We need the piece that joins two folding propeller blades to a drone's motor. 1,800 a year.

Datum: the rotor's axis at the motor's top face, z up. That face is 40 across, with four tapped M3 holes at x ±7, y ±14. In its middle the shaft's head stands up, 15.9 across and 2 high, and should centre the hub. Round the face lies a thin lid, level with it, out to a radius of 42.

The blades pivot on upright M5 bolts at x ±25. Their roots are 24 across and lie above this piece; from its top each bolt reaches 11 down, with a locknut on its end. A strap over the blades ties the bolts' tops together.

At 4,100 rpm each blade pulls outward, and with the moment of its lift this piece's share comes to 2.5 kN at each pivot. The motor's torque peaks at 6 N m. The rotor must run true, in spray and dust.

Two things set the shape: a straight path for 2.5 kN from pivot to pivot, and room for the locknuts under it. The pivots sit on a bar 3.5 thick whose underside is 8.5 above the motor, so the bolts, which end 11 − 3.5 = 7.5 below it, clear the lid by 1.

Round each 5.1 pivot hole the bar is 24 wide, like the blade's root. The net section is 18.9 × 3.5 = 66 mm², so the pull makes 38 MPa; 6061-T6 yields at about 276. Between the pivots the bar narrows to 18, which leaves the M3 heads free at y ±14.

Below it a round foot, 38 across and 4 thick, takes the four screws. A recess of 16 x 2.5 fits over the shaft's head and centres the hub. The 6 N m comes to about 96 N on each screw.

It is milled from flat bar in two set-ups, tumbled and anodised against spray.

CAD program (build123d, mm):

```python
"""Propeller hub."""

from collections import namedtuple
from math import radians, tan
from build123d import *

PITCH = {3: 0.5, 4: 0.7, 5: 0.8, 6: 1, 8: 1.25}  # ISO 261 coarse threads
CLEAR = {3: 3.4, 4: 4.5, 5: 5.5, 6: 6.6}  # ISO 273 medium clearance holes
BLADE_PIVOT = 25
BLADE_ROOT_D = 24
BLADE_BOLT_HOLE = 5.1
PLATE_T = 2
SHAFT_HEAD = (16, 2)
HUB_D, HUB_FOOT, HUB_BAR, HUB_WAIST, HUB_SCREW = 38, 4, (8.5, 12), 18, (7, 14)
Z = Vector(0, 0, 1)
BOTH = (1, -1)
ON = (Align.CENTER, Align.CENTER, Align.MIN)
Bore = namedtuple("Bore", "at along d depth kind", defaults=("drill",))  # kind: drill, ream, tap (through) or blind (tapped)
TAP_RUNOUT, DRILL_POINT = 2, 140  # pitches of core hole under a blind thread; degrees


def tand(angle):
    return tan(radians(angle))


def corners(x, y):
    return [(x, y), (-x, y), (-x, -y), (x, -y)]


def polygon(points, plane=Plane.XY, radius=0, inset=0):
    """A closed outline, moved in by inset, with rounded corners."""
    with BuildSketch(plane) as sketch:
        with BuildLine():
            Polyline(*(shifted(points, inset) if inset else points), close=True)
        make_face()
        if radius:
            fillet(sketch.vertices(), radius)
    return sketch.sketch


def shifted(points, by):
    """The corners of an outline whose sides have moved to their left."""
    out = []
    for before, at, after in zip(points[-1:] + points[:-1], points, points[1:] + points[:1]):
        a, b = (Z.cross(Vector(q) - Vector(p)).normalized() for p, q in ((before, at), (at, after)))
        out.append(tuple(Vector(at) + (a + b) * (by / (1 + a.dot(b))))[:2])
    return out


def turned(profile, axis=Axis.Z, mode=Mode.ADD):
    """Revolves (radius, position) corners about Z or X."""
    revolve(polygon(profile, Plane.XZ if axis == Axis.Z else Plane.YX), axis, mode=mode)


def rod(at, along, d, length, mode=Mode.ADD):
    add(Solid.make_cylinder(d / 2, length, Plane(at, z_dir=along)), mode=mode)


def drill(bores):
    for at, along, d, depth, kind in bores:
        rod(at, along, d, depth, Mode.SUBTRACT)
        if kind == "blind":
            core, deep = d - PITCH[d], depth + TAP_RUNOUT * PITCH[d]
            rod(at, along, core, deep, Mode.SUBTRACT)
            add(Solid.make_cone(core / 2, 0, core / 2 / tand(DRILL_POINT / 2), Plane(Vector(at) + along * deep, z_dir=along)), mode=Mode.SUBTRACT)


def through(spots, d, top=PLATE_T, depth=None, kind="drill"):
    return [Bore((x, y, top), -Z, d, depth or top, kind) for x, y, *_ in spots]


PIVOT_SPOTS = [(s * BLADE_PIVOT, 0) for s in BOTH]
PROPELLER_HUB_BORES = through(corners(*HUB_SCREW), CLEAR[3], HUB_FOOT) + through(PIVOT_SPOTS, BLADE_BOLT_HOLE, HUB_BAR[1], HUB_BAR[1] - HUB_BAR[0])


def hub_bar(z):
    with BuildSketch(Plane.XY.offset(z)) as bar:
        Rectangle(2 * BLADE_PIVOT, HUB_WAIST)
        with Locations(*PIVOT_SPOTS):
            Circle(BLADE_ROOT_D / 2)
        fillet(bar.vertices().filter_by(lambda v: abs(v.Y) > 1), 8)
    return bar.sketch


with BuildPart() as hub:
    extrude(hub_bar(HUB_FOOT), HUB_BAR[1] - HUB_FOOT, dir=Z)
    turned([(HUB_D / 2, 0), (HUB_D, 0), (HUB_D, HUB_BAR[0]), (HUB_D / 2, HUB_BAR[0])], mode=Mode.SUBTRACT)
    Cylinder(HUB_D / 2, HUB_FOOT, align=ON)
    Cylinder(SHAFT_HEAD[0] / 2, SHAFT_HEAD[1] + 0.5, align=ON, mode=Mode.SUBTRACT)
    drill(PROPELLER_HUB_BORES)

result = hub.part
```
